Two pieces of a support pole have to become one: a jack screw below and a tube above, on the same axis. You are designing what joins them.

Datum is the top face of the jack nut when it is wound fully up. That face is 45 mm across and must stop squarely against your part. The screw is 30 mm in diameter with a 12 mm bore, and passes up through the nut. Its last 14 mm are unthreaded, and its top edge has a 4 mm bevel. The tube is 42 mm outside and 38.6 mm inside, with some scatter on the bore, and is cut square. Another tube slides inside it and can come down to 19 mm above the datum.

The joint carries 1.7 kN of thrust and up to 320 N m of bending, for good. It is in plain view, just above the hand grip. We make 20,000 a year.

The joint is permanent and carries bending, so I weld both sides and choose S355, which welds well.

The part is a stepped ring, 18 mm high, 1 mm short of the sliding tube. The lower 6 mm is 42 mm across, flush with the tube, so the joint looks continuous. The step squares up the tube's end, and the lower face is the nut's stop. The upper 12 mm is 38.2 mm across: 0.4 mm of play takes up the scatter of the bore, and a 1 mm chamfer leads in.

The 30.2 mm bore lets the screw slip in with 0.2 mm of play. With the screw's end flush with the top, its bevel and this bore form the weld groove, which is filled before the tube goes on.

All faces can be turned, bored and parted from thick tube in one chucking, which keeps them concentric.

CAD program (CadQuery, mm):

```python
"""Stem adapter."""

import cadquery as cq

WELD_PLAY = 0.2  # round a piece that is slipped in and welded
THREAD_D = 30
ADAPTER_L, ADAPTER_SKIRT = 18, 6  # the skirt is flush with the upper tube
ADAPTER_PLAY = 0.4  # takes up the scatter of the tube's bore
LEAD_IN = 1  # chamfer on the upper end, which goes into the tube
UPPER_D = 42
SLIDE_WALL = 1.7  # wall of the upper tube
ADAPTER_D = UPPER_D - 2 * SLIDE_WALL - ADAPTER_PLAY
ADAPTER_BORE = THREAD_D + WELD_PLAY

adapter = (
    cq.Workplane("XY")
    .circle(UPPER_D / 2)
    .extrude(ADAPTER_SKIRT)
    .faces(">Z")
    .workplane()
    .circle(ADAPTER_D / 2)
    .extrude(ADAPTER_L - ADAPTER_SKIRT)
    .faces(">Z")
    .edges()
    .chamfer(LEAD_IN)
    .faces(">Z")
    .workplane()
    .hole(ADAPTER_BORE)
)

result = adapter
```
